The digging end of a hand-posed toy excavator has to scoop play sand and keep its pose with a heaped 2 g in the bucket. It hangs in a fork at the boom's tip, in a slot 3.0 mm wide and 5 deep behind the pivot, on a slotted spring pin that is fast in the fork, 2.3 mm free and closed to 2.0; the pin should also brake it. It swings 143° about that pin and may reach 45 mm from it. Children use it indoors, and 200,000 are made a year.

Only one joint is asked for, so I mould arm and bucket as one ABS piece. A pivot at the bucket would add a pin and another brake. The mould parts on the middle plane, and a slide forms the bucket's inside.

The eye is 2.8 thick and 6 across, with 0.1 of play on each side in the fork. Its bore is 2.02, slightly wider than the fork's, so the arm turns stiffly on the sprung pin. The sand asks little of it: 2 g at 35 mm is 0.7 mN m.

The bucket is 14.4 wide with 1.1 mm walls. It holds about 0.8 cm³ level, or 1.3 g of sand, and the heap makes up the rest. Its mouth faces back toward the boom, and four teeth stand on the lip.

The beam tapers toward the bucket. A moulded ram above it joins the arm's back to the bucket's link, and so gives the thin end a second chord.

The model, in CadQuery:

```python
"""Bucket arm."""

import cadquery as cq

DRAFT = 0.7
RELIEF = 0.25
SIDES = (1, -1)  # left, right
PLAY = 0.2
PIVOT_D = 2
PIVOT_LEAD = 0.2
EYE_EASE = 0.02
SLOT_HALF = 1.5
ARM_HALF, ARM_EYE_R, ARM_EYE_HALF = 1.3, 3, SLOT_HALF - PLAY / 2
ARM_BEAM = [(8.2, 2.8), (2.9, 5.5), (-3, 6.2), (-10.7, 5.5), (-15.9, 2.4), (-24.5, 0.8), (-29.8, 0.2), (-29.8, -1.2), (-11.6, -0.4), (-2.4, -0.9), (1.6, 2.8)]
RAM_FOOT, RAM_HEAD, RAM_D, ROD_D, KNOB_R, BARREL = (-11.1, 5.7), (-27, 4.4), 3.5, 1.6, 1.9, (0.14, 0.66)
BUCKET_LINK = [(-26.1, 4.2), (-28.4, 4.4), (-29.6, 2), (-33.2, 3.4), (-34.9, -0.3), (-26.1, -0.3)]
BUCKET = [(-27.2, -1.4), (-31.6, 0.3), (-39.7, 0.3), (-36.7, -11), (-34.5, -14)]
BUCKET_HALF, BUCKET_R, BUCKET_WALL, BUCKET_RIM = 7.2, 3.2, 1.1, 1.6
LIP = [(-36.1, -10.6), (-38.1, -12.2), (-37.7, -14.3), (-34.5, -14.3), (-34.5, -13.4)]
TOOTH, TOOTH_W, TEETH_X = [(-35.5, -14.3), (-32.5, -14.3), (-32.5, -13.5), (-34.3, -12.6)], 1.6, (-4.6, -1.6, 1.6, 4.6)


def outline(x, points, radii=None):
    """A polygon in the plane at x, with the listed corners rounded."""
    wire = cq.Wire.makePolygon([cq.Vector(x, *p) for p in points], close=True)
    for k, r in (radii or {}).items():
        corner = cq.Vector(x, *points[k])
        nearest = min(wire.Vertices(), key=lambda v: (v.Center() - corner).Length)
        wire = wire.fillet2D(r, [nearest])
    return cq.Workplane("YZ", origin=(x, 0, 0)).add(wire).toPending()


def disc(centre, r, half):
    """A round boss about x, reaching half to each side."""
    return cq.Workplane("YZ", origin=(-half, *centre)).circle(r).extrude(2 * half)


def eye_bore(half):
    """The seat of a pivot pin in the eye between the cheeks, about x, with a lead-in at each end."""
    r = (PIVOT_D + EYE_EASE) / 2
    return (
        cq.Workplane("XY")
        .polyline([(-half, 0), (-half, r + PIVOT_LEAD), (PIVOT_LEAD - half, r), (half - PIVOT_LEAD, r), (half, r + PIVOT_LEAD), (half, 0)])
        .close()
        .revolve(360, (0, 0, 0), (1, 0, 0))
    )


def bucket_room():
    """The bucket's room; it runs out through the mouth."""
    beyond = lambda a, b: (2 * b[0] - a[0], 2 * b[1] - a[1])
    half = BUCKET_HALF - BUCKET_WALL
    points = [beyond(BUCKET[1], BUCKET[0]), *BUCKET[1:-1], beyond(BUCKET[-2], BUCKET[-1])]
    room = (
        outline(-half - 0.2, points, {2: BUCKET_R})
        .offset2D(-BUCKET_WALL, "intersection")
        .extrude(2 * (half + 0.2))
    )
    flanks = (
        cq.Workplane("XY", origin=(0, 0, -20))
        .polyline([(-half - 0.1, -20), (half + 0.1, -20), (half - 0.2, -42), (0.2 - half, -42)])
        .close()
        .extrude(40)
    )
    return room.intersect(flanks)


foot, head = cq.Vector(0, *RAM_FOOT), cq.Vector(0, *RAM_HEAD)
ram, length = cq.Plane(origin=foot, xDir=(1, 0, 0), normal=head - foot), (head - foot).Length

body = outline(-ARM_HALF, ARM_BEAM, {0: 0.7, 3: 0.7, 1: 10, 2: 10}).extrude(2 * ARM_HALF)
# eye
body = body.union(disc((0, 0), ARM_EYE_R, ARM_EYE_HALF)).cut(eye_bore(ARM_EYE_HALF))

# the ram runs clear above the beam, from the arm's back to the bucket's link
barrel = (
    cq.Workplane(ram)
    .workplane(offset=BARREL[0] * length)
    .circle(RAM_D / 2)
    .extrude((BARREL[1] - BARREL[0]) * length)
    .edges("%CIRCLE")
    .fillet(0.8)
)
body = body.union(barrel)
body = body.union(cq.Workplane(ram).circle(ROD_D / 2).extrude(length))
body = body.union(outline(0.1 - ARM_HALF, BUCKET_LINK, {3: 0.9}).extrude(2 * (ARM_HALF - 0.1)))
for centre, r in ((RAM_FOOT, KNOB_R), (RAM_HEAD, KNOB_R - 0.4)):
    body = body.union(disc(centre, r, ARM_HALF + 0.4).edges("%CIRCLE").fillet(0.5))

# bucket with its lip, the rims along its mouth, and teeth
top, low = cq.Vector(*BUCKET[0]), cq.Vector(*BUCKET[-1])
back = lambda corner, toward: (corner + (cq.Vector(*toward) - corner).normalized() * BUCKET_RIM).toTuple()[:2]
rim = [BUCKET[0], back(top, BUCKET[1]), back(low, BUCKET[-2]), BUCKET[-1]]
for s in SIDES:
    body = body.union(outline(0, BUCKET, {2: BUCKET_R}).extrude(s * BUCKET_HALF, taper=DRAFT))
    body = body.union(outline(s * BUCKET_HALF, rim).offset2D(-0.1, "intersection").extrude(s * RELIEF, taper=15))
    body = body.union(outline(0, LIP).extrude(s * BUCKET_HALF, taper=DRAFT))
body = body.cut(bucket_room())
for x in TEETH_X:
    body = body.union(outline(x - TOOTH_W / 2, TOOTH).extrude(TOOTH_W))

result = body
```
